This guard hangs under the left side of a robotic mower's floating shell and keeps feet and posts out of the blades. Take the cutter's axis as datum (x outward, y rearward). Blade tips run at a radius of 112.4 mm, 40 to 70 mm above the ground. The shell's lower edge, 52 mm up, follows an arc of 140 mm radius and then a nearly straight line back to (130, 115); a fixed wheel arch begins at y = 125. Inside the rear end stands a fixed metal guard, with its outer face at x = 117 from y = 102 back. Another guard meets this one at (93, -105), on a mitre square to a heading of 61 degrees from x. Pilot holes for 2.9 mm screws are at a radius of 134.5 mm, at -42, -18 and 6 degrees from x, and at (119, 84). The shell moves 6 mm each way, and a side bump may reach some 400 N. It needs 20 mm of ground clearance and stands wet grass; the yearly number is ten.

What matters here is the air between the guard and the blades. A 3 mm wall has its inner face at 137 mm, nearly 25 mm from the tips. The screw lugs come closer, so they are only 9 mm across. They end at a radius of 130 mm, 17.6 mm from the tips, and 11.6 mm remain when the shell is pushed fully in from the side. A bump on the front corner also pushes it 6 mm back, 8.5 mm in all, and leaves only about 9 mm at the front lug. The bending of shell and skirt must fit into that, which wants a bump test.

The wall is 25 mm high and ends 27 mm above the ground. Three lugs stand on the arc beside the blades, where a post would strike, and one holds the straight rear end. Each is counterbored from below to leave 5 mm under the screw's head.

It is printed in PETG, upside down on the flat face that meets the shell. The front end is mitred to the next guard, and the rear end stops with the shell, 10 mm from the wheel arch. The metal guard inside it stands 7.8 mm from the wall, and 0.8 mm remains when the shell is pushed fully in and back.

The model, in FreeCAD:

```python
"""Left side skirt, drawn as it hangs.

The origin lies on the ground, in the mower's middle and under its rear axle; the cutter's axis stands at (66, -250).
"""

import math
import FreeCAD as App
import Part
from FreeCAD import Vector

COVER_WALL = 3
PLAY = 0.3
CLEAR = {2.2: 2.6, 2.9: 3.4, 3: 3.4, 4: 4.5, 4.2: 4.5, 5: 5.5, 6: 6.6, 8: 9}
SHELL_REAR = -135
SHELL_FOOT = 52
SKIRT_FOOT = 27
CHEEK_OUTER = (150, -408)
FLANK_REAR_X = 196
CUTTER_X, CUTTER_Y, SIDE_LOBE = 66, -250, [(140, 89), (127, 94), (100, 95)]  # radius and height
SKIRT_LUG = 5
SIDE_LUG_IN, SIDE_LUG_R, LOBE_LUG_ANGLES = 5.5, 4.5, (-42, -18, 6)  # how far the lugs' middles lie inside the edge, their radius, and the angles of the three on the arc
SKIRT_SEAMS = [((90, -443), 52), ((159, -354.7), 61)]  # mitres in the corners beside the lobes: place and heading


def polar(radius, angle, x=0, y=0):
    return x + radius * math.cos(math.radians(angle)), y + radius * math.sin(math.radians(angle))


def side_x(y):
    """The side of the shell at its foot."""
    return CHEEK_OUTER[0] + (FLANK_REAR_X - CHEEK_OUTER[0]) * (y - CHEEK_OUTER[1]) / (SHELL_REAR - CHEEK_OUTER[1])


SIDE_LUGS = [*(polar(SIDE_LOBE[0][0] - SIDE_LUG_IN, a, CUTTER_X, CUTTER_Y) for a in LOBE_LUG_ANGLES), (side_x(-166) - SIDE_LUG_IN, -166)]


def lobe_crossing(point, heading, radius):
    """Where a line through a point leaves a circle about the cutter's axis."""
    along = Vector(*polar(1, heading), 0)
    arm = point - Vector(CUTTER_X, CUTTER_Y, SKIRT_FOOT)
    b = arm.dot(along)
    return point + along * (math.sqrt(b * b - arm.dot(arm) + radius * radius) - b)


def skirt_outline(inset):
    """The points of the outline from the seam to the rear: seam, middle of the arc, end of the arc, rear."""
    radius = SIDE_LOBE[0][0] - inset
    flank = math.atan2(SHELL_REAR - CHEEK_OUTER[1], FLANK_REAR_X - CHEEK_OUTER[0])
    rear = Vector(side_x(SHELL_REAR) - inset / math.sin(flank), SHELL_REAR, SKIRT_FOOT)
    return (
        lobe_crossing(seam_place + seam_normal * (PLAY / 2), seam_heading - 90, radius),
        Vector(*polar(radius, 0, CUTTER_X, CUTTER_Y), SKIRT_FOOT),
        lobe_crossing(rear, math.degrees(flank), radius),
        rear,
    )


lugs = SIDE_LUGS
behind = 1
wall = COVER_WALL
lug_r = SIDE_LUG_R

height = SHELL_FOOT - SKIRT_FOOT
place, seam_heading = SKIRT_SEAMS[behind]
seam_place = Vector(*place, SKIRT_FOOT)
seam_normal = Vector(*polar(1, seam_heading), 0)

outer_seam, outer_middle, outer_corner, outer_rear = skirt_outline(0)
inner_seam, inner_middle, inner_corner, inner_rear = skirt_outline(wall)
profile = Part.Wire([
    Part.Arc(outer_seam, outer_middle, outer_corner).toShape(),
    Part.LineSegment(outer_corner, outer_rear).toShape(),
    Part.LineSegment(outer_rear, inner_rear).toShape(),
    Part.LineSegment(inner_rear, inner_corner).toShape(),
    Part.Arc(inner_corner, inner_middle, inner_seam).toShape(),
    Part.LineSegment(inner_seam, outer_seam).toShape(),
])
segment = Part.Face(profile).extrude(Vector(0, 0, height))

seam_edges = [
    e for e in segment.Edges
    if e.BoundBox.ZLength > height / 2 and abs((e.CenterOfMass - seam_place).dot(seam_normal)) < PLAY
]
segment = segment.makeFillet(0.5, seam_edges)

seats = [Vector(*lug, SKIRT_FOOT) for lug in lugs]
segment = segment.multiFuse([Part.makeCylinder(lug_r, height, seat) for seat in seats]).removeSplitter()
for seat in seats:
    hole = Part.makeCylinder(CLEAR[2.9] / 2, height + 2, seat - Vector(0, 0, 1))
    bore = Part.makeCylinder(3.2, height - SKIRT_LUG, seat)
    segment = segment.cut(bore).cut(hole)

result = segment.removeSplitter()
Part.show(result)
```
